The lower half of a waffle iron hangs on this part, the lid hinges on it, and both turn with it in a rear bearing.

Datum: turning axis and bearing front face.
- Lower half: steel tab 8 mm below the axis, ending 32.5 mm in front; M4 screws at 37.5 mm on centre and 39 mm in front, 16 mm each side. Its round shell, 95.5 mm radius, is centred 142 mm in front.
- Lid: two 6 mm pins, 19 mm in front, 8.4 mm above the axis, in cheeks 60.6 mm apart. Open, it lands 9 mm above the pins and 6 to 14 mm behind them, with 350 N.
- Bearing: 28.2 mm bore, 23.5 mm long. Behind it: a 2.5 mm plate keyed on flats 24 mm apart, then a 28 mm circlip.
- Five cores in an 8 mm sleeve pass from the rear to the shell, 27 mm below the axis. Three branch off to the lid on the left through a 10 mm grommet and are spliced in place. A silicone liner with 2 mm walls is pressed into the axle's bore and keeps the twisting cores off both its edges.
- Twist 5 N·m; 205 °C. 8,000 a year.

Axle, hinge and wire passage must line up, so I make them one die casting in aluminium A380. A slide forms the axle's bore. The running faces are machined, the pin holes reamed in line, and the rest painted.

The axle is 28 mm across with a 20 mm bore for the sleeved cores and their liner. Its thinnest wall, at the flats, is about 2 mm. There 5 N·m gives roughly 5,000 / (2 × 430 × 2) = 3 MPa. A hub of 16 mm radius forms the thrust shoulder.

Two ears, 5.9 mm thick at the pins, stand inside the lid's cheeks. Their front edges are rounded so that the lid can swing past. Their flat tops are 9 mm above the pins and stop it. At 175 N an ear, the pin presses on its hole with 175 / (6 × 5.9) = 4.9 MPa.

The body is a hollow box, open below for splicing, with two M3 bosses for a cover. The lid's wires leave through its left wall. A 0.8 mm shoulder butts on the tab's end and squares the bracket.

CAD program (FreeCAD, mm):

```python
"""Hinge bracket.

The origin lies on the turning axis at the shell's centre, 142 mm in front of the bearing's front face; y runs to the rear, z up.
"""

import FreeCAD as App
import Part
from FreeCAD import Vector
from math import cos, radians, sin, tan

PLATE_H = 7
TAIL_TAB_Y = 110
TAIL_SCREW = (0, 104.5)
HINGE_SCREWS = [(-16, 103), (16, 103)]
CARRIER_T = 1
SEAT_Z = -PLATE_H - CARRIER_T
SHELL_R = 95.5
PORT_D = 10
PIN_Y = 123
PIN_D = 6
LID_PIN_Z, HINGE_GAP = 8, 0.4  # the plates stay this far apart at the hinge, so that the lid always shuts at the front
PIN_Z = LID_PIN_Z + HINGE_GAP
EAR_R = 9
EAR_X = (23, 29.5)
BRACKET_Y, BRACKET_Z, BRACKET_SCREWS = 139.5, -35, [(-18, 127), (18, 127)]
CONDUIT_AT, BRACKET_WALL = (-29.6, 114, -24), 4
HUB_R, HUB_Y, AXLE_D, AXLE_BORE, AXLE_FLATS = 16, (119, 142), 28, 20, 24  # axle
BLOCK_END = 165.5
INDEX_Y = BLOCK_END + 0.4
INDEX_T = 2.5
AXLE_GROOVE, AXLE_END = (26.6, 1.6), 172  # groove for DIN 471-28
FLATS_Y, GROOVE_Y = INDEX_Y - 0.3, INDEX_Y + INDEX_T - 0.1
UP, DOWN = (0, 0, 1), (0, 0, -1)
PITCH = {2.5: 0.45, 3: 0.5, 4: 0.7, 5: 0.8}


def tapped(at, along, size, depth):
    return dict(at=at, along=along, d=size - PITCH[size], depth=depth + 3.5 * PITCH[size], tap=size, tap_depth=depth)


def pin_holes(x, z):
    return [dict(at=(s * x, PIN_Y, z), along=(-s, 0, 0), d=PIN_D - 0.2, depth=11, ream=PIN_D) for s in (-1, 1)]


TAIL_HOLES = [tapped((*p, SEAT_Z), DOWN, 4, 10.5) for p in (TAIL_SCREW, *HINGE_SCREWS)]
BRACKET_HOLES = [*TAIL_HOLES, *pin_holes(EAR_X[1], PIN_Z), *(tapped((*p, BRACKET_Z), UP, 3, 8) for p in BRACKET_SCREWS),
                 dict(at=CONDUIT_AT, along=(1, 0, 0), d=PORT_D, depth=BRACKET_WALL + 1)]


def bores(holes):
    """The room that drill, tap and reamer take."""
    rooms = []
    for hole in holes:
        r, depth = hole.get("ream", hole["d"]) / 2, hole["depth"]
        mouth = [(r, -0.5)]
        if "tap" in hole:
            mouth = [(hole["tap"] / 2, -0.5), (hole["tap"] / 2, hole["tap_depth"]), (r, hole["tap_depth"])]
        room = turned(*mouth, (r, depth), (0, depth + 0.6 * r), (0, -0.5))
        room.Placement = App.Placement(Vector(*hole["at"]), App.Rotation(Vector(0, 0, 1), Vector(*hole["along"])))
        rooms.append(room)
    return rooms


def turned(*profile):
    points = [Vector(x, 0, z) for x, z in profile]
    return Part.Face(Part.makePolygon(points + points[:1])).revolve(Vector(0, 0, 0), Vector(0, 0, 1), 360)


def to_back(form):
    """Lay a form that stands along z down along y."""
    return form.rotated(Vector(0, 0, 0), Vector(1, 0, 0), -90)


def peg(d, z0, z1, draft, at=(0, 0)):
    """A round form, d across at z0, that narrows toward z1; a negative draft widens it."""
    form = turned((0, z0), (d / 2, z0), (d / 2 - abs(z1 - z0) * tan(radians(draft)), z1), (0, z1))
    return form.translated(Vector(*at, 0))


def wedge(w, d, h, dx, dy):
    """A w x d block on z = 0 whose sides lean in by dx and dy over the height h."""
    form = Part.makeWedge(-w / 2, 0, -d / 2, -d / 2 + dy, -w / 2 + dx, w / 2, h, d / 2, d / 2 - dy, w / 2 - dx)
    return form.rotated(Vector(0, 0, 0), Vector(1, 0, 0), 90)


def block(w, d, z0, z1, draft, r=0, at=(0, 0)):
    """A rectangular form with corners r, w x d at z0, that narrows toward z1."""
    h = abs(z1 - z0)
    inset = h * tan(radians(draft))
    if r:
        parts = [wedge(w, d - 2 * r, h, inset, 0)]
        corner = Part.makeCone(r, r - inset, h, Vector(0, 0, 0), Vector(0, 0, 1), 90)
        for i, (sx, sy) in enumerate([(1, 1), (-1, 1), (-1, -1), (1, -1)]):
            quarter = corner.rotated(Vector(0, 0, 0), Vector(0, 0, 1), 90 * i)
            parts.append(quarter.translated(Vector(sx * (w / 2 - r), sy * (d / 2 - r), 0)))
        form = wedge(w - 2 * r, d, h, 0, inset).fuse(parts).removeSplitter()
    else:
        form = wedge(w, d, h, inset, inset)
    if z1 < z0:
        form = form.rotated(Vector(0, 0, 0), Vector(0, 1, 0), 180)
    return form.translated(Vector(*at, z0))


def barrel(r, y0, y1):
    return to_back(peg(2 * r, y0, y1, 0))


def trough(r, y0, y1, height, draft):
    """A U along y, round below z = 0, whose sides open upward."""
    x, z = r * cos(radians(draft)), -r * sin(radians(draft))
    top = x + (height - z) * tan(radians(draft))
    left, right = Vector(-x, y0, z), Vector(x, y0, z)
    arc = Part.Arc(left, Vector(0, y0, -r), right).toShape()
    sides = Part.makePolygon([right, Vector(top, y0, height), Vector(-top, y0, height), left])
    return Part.Face(Part.Wire([arc, *sides.Edges])).extrude(Vector(0, y1 - y0, 0))


def shoulder():
    """The straight end of the lower half's steel tab butts on it, which squares the bracket to that half."""
    return block(44, 2.5, SEAT_Z, SEAT_Z + 0.8, 2, 0, (0, TAIL_TAB_Y - 0.4 + 2.5 / 2))


def shell_room():
    """What the bracket leaves free for the shell."""
    return peg(2 * SHELL_R + 1.2, SEAT_Z, -40, -1.5)


def bracket_room():
    """The wire passage from the axle to the shell."""
    room = block(2 * EAR_X[1] - 7, 60, BRACKET_Z, SEAT_Z - 3, 2, 3, (0, BRACKET_Y - 33.5))
    return room.fuse(block(22, 11, SEAT_Z - 3, -4, 4, 2, (0, 129)))


def axle_core():
    return to_back(peg(AXLE_BORE, AXLE_END, HUB_Y[0] + 4, 1))


x0, x1 = EAR_X
# its flat top stops the lid
ear = block(x1 - x0, 24, SEAT_Z, PIN_Z + EAR_R, 1, 0, ((x0 + x1) / 2, PIN_Y - EAR_R + 11.9))
ear_top = max(ear.Faces, key=lambda face: face.CenterOfMass.z)
ear = ear.makeFillet(EAR_R, [min(ear_top.Edges, key=lambda edge: edge.CenterOfMass.y)])

# the front of the hub leans back by 3 degrees
hub_top = HUB_R + 1
hub_side = Part.Face(Part.makePolygon([
    Vector(-2 * HUB_R, HUB_Y[0], SEAT_Z),
    Vector(-2 * HUB_R, BRACKET_Y, SEAT_Z),
    Vector(-2 * HUB_R, BRACKET_Y, hub_top),
    Vector(-2 * HUB_R, HUB_Y[0] + (hub_top - SEAT_Z) * tan(radians(3)), hub_top),
    Vector(-2 * HUB_R, HUB_Y[0], SEAT_Z),
])).extrude(Vector(4 * HUB_R, 0, 0))
hub = (
    trough(HUB_R, HUB_Y[0] - 2, BRACKET_Y, -SEAT_Z, 2)
    .rotated(Vector(0, 0, 0), Vector(0, 1, 0), 180)
    .common(hub_side)
)

behind = Part.makeBox(100, 20, 100, Vector(-50, BRACKET_Y, -50))
bracket = (
    block(2 * x1 + 1, 70, SEAT_Z, BRACKET_Z, 1.5, 0, (0, BRACKET_Y - 25))
    .cut(behind)
    .cut(shell_room())
    .fuse(shoulder())
    .fuse(ear)
    .fuse(ear.mirror(Vector(0, 0, 0), Vector(1, 0, 0)))
    .fuse(hub)
    .removeSplitter()
    .fuse(barrel(HUB_R, BRACKET_Y, HUB_Y[1]))
    .fuse(barrel(AXLE_D / 2, HUB_Y[1], AXLE_END))
    .cut(axle_core())
    .cut(bracket_room())
)
for at in (TAIL_SCREW, *HINGE_SCREWS):
    bracket = bracket.fuse(peg(8, SEAT_Z - 9, SEAT_Z - 1, -3, at))
for at in BRACKET_SCREWS:
    bracket = bracket.fuse(peg(6, BRACKET_Z, SEAT_Z - 1, -2, at))

for s in (-1, 1):  # flats for the index plate
    flat = Part.makeBox(AXLE_D, 10, 4, Vector(-AXLE_D / 2, FLATS_Y, s * (AXLE_FLATS / 2 + 2) - 2))
    bracket = bracket.cut(flat)

r, y0, y1 = AXLE_GROOVE[0] / 2, GROOVE_Y, GROOVE_Y + AXLE_GROOVE[1]
bracket = bracket.cut(to_back(turned((r, y0), (AXLE_D, y0), (AXLE_D, y1), (r, y1))))

for bore in bores(BRACKET_HOLES):
    bracket = bracket.cut(bore)

result = bracket
Part.show(result)
```
